We need the driven wheels of a heavy storage drawer, 300 a year. Two sit on each drawer's rear axle line and run on steel tube rails.

Sideways, the datum is the rail's inner face. The rail's flat top lies between 10 and 30 mm outward of it, with rounded corners on both sides. The axle line is 40 mm above the rail. The wheel turns on a 35 x 62 x 20 bearing, on a fixed hollow stub, against a shoulder 3 mm inward of the datum. A 16 mm hexagon shaft comes out through the stub to turn the wheel, ends 26.5 mm outward of the datum, and is held at its end by a disc 40 in diameter and 6 thick.

Each wheel carries up to 8.8 kN. A full drawer sags and tips its wheels by 0.8 degrees, inner side down. The shaft gives at most 36 N m. The wheels must also guide the drawer.

Load and drive come by separate ways, so the wheel has a bearing seat from the inner side and a thin web outside it for the hexagon. The web is 8 mm thick. If the load spreads over half of each flat, 36 N m presses it with about 70 MPa, easy for C45. A recess in the outer face takes the retaining disc.

The axle's height fixes the 80 mm tread. A 96 mm flange runs 2 mm inside the rail and guides the drawer.

A straight tread would ride on the inner edge of the rail's flat once the wheel tips. So it falls away toward the flange on an 800 mm radius, from a narrow land at the outer side. At 0.8 degrees the contact moves 11 mm inward, to the middle of the rail's flat.

The wheel is turned from bar, and the hexagon is broached.

The model, in CadQuery:

```python
"""Driven wheel, about its axle line z. Its outer face lies on z = 0, 32 mm outward of the rail's inner face; +z points outward."""

import math

import cadquery as cq

RETAINER_D, RETAINER_T = 40, 6
BEARING_FIT = 0.02
AXLE_FLATS = 16
AXLE_PLAY = 0.2
WHEEL_D = 80
WHEEL_TREAD = 34
WHEEL_FLANGE = (96, 8)
WHEEL_LAND, CROWN_R = 2, 800  # the tread falls away toward the flange, so that it stays on the track's flat as a full drawer bends
WHEEL_WEB, WHEEL_RECESS, WHEEL_RELIEF = 8, RETAINER_D + 2, (50, 1)
BEARING_3007 = (35, 62, 20)
WHEEL_W = WHEEL_TREAD + WHEEL_FLANGE[1]
WHEEL_SEAT = RETAINER_T + WHEEL_WEB + WHEEL_RELIEF[1]  # from the wheel's outer face to its bearing
WHEEL_BORE = BEARING_3007[1] - BEARING_FIT


def crown(z):
    """The point of the crowned tread at a height z, as (radius, z)."""
    return WHEEL_D / 2 - CROWN_R + math.sqrt(CROWN_R**2 - (z + WHEEL_LAND) ** 2), z


# half section of (radius, z), revolved about z
wheel = (
    cq.Workplane("XZ")
    .moveTo(0, -RETAINER_T)
    .lineTo(WHEEL_RECESS / 2, -RETAINER_T)
    .lineTo(WHEEL_RECESS / 2, 0)
    .lineTo(WHEEL_D / 2 - 1, 0)
    .lineTo(WHEEL_D / 2, -1)
    .lineTo(WHEEL_D / 2, -WHEEL_LAND)
    .threePointArc(crown(-(WHEEL_LAND + WHEEL_TREAD) / 2), crown(-WHEEL_TREAD))
    .lineTo(WHEEL_FLANGE[0] / 2, -WHEEL_TREAD)
    .lineTo(WHEEL_FLANGE[0] / 2, -WHEEL_W)
    .lineTo(WHEEL_BORE / 2 + 0.5, -WHEEL_W)
    .lineTo(WHEEL_BORE / 2, 0.5 - WHEEL_W)
    .lineTo(WHEEL_BORE / 2, -WHEEL_SEAT)
    .lineTo(WHEEL_RELIEF[0] / 2, -WHEEL_SEAT)
    .lineTo(WHEEL_RELIEF[0] / 2, WHEEL_RELIEF[1] - WHEEL_SEAT)
    .lineTo(0, WHEEL_RELIEF[1] - WHEEL_SEAT)
    .close()
    .revolve(360, (0, 0, 0), (0, 1, 0))
)

hexagon = (
    cq.Workplane("XY")
    .polygon(6, (AXLE_FLATS + AXLE_PLAY) / math.cos(math.pi / 6))
    .extrude(-WHEEL_W)
)

result = wheel.cut(hexagon)
```
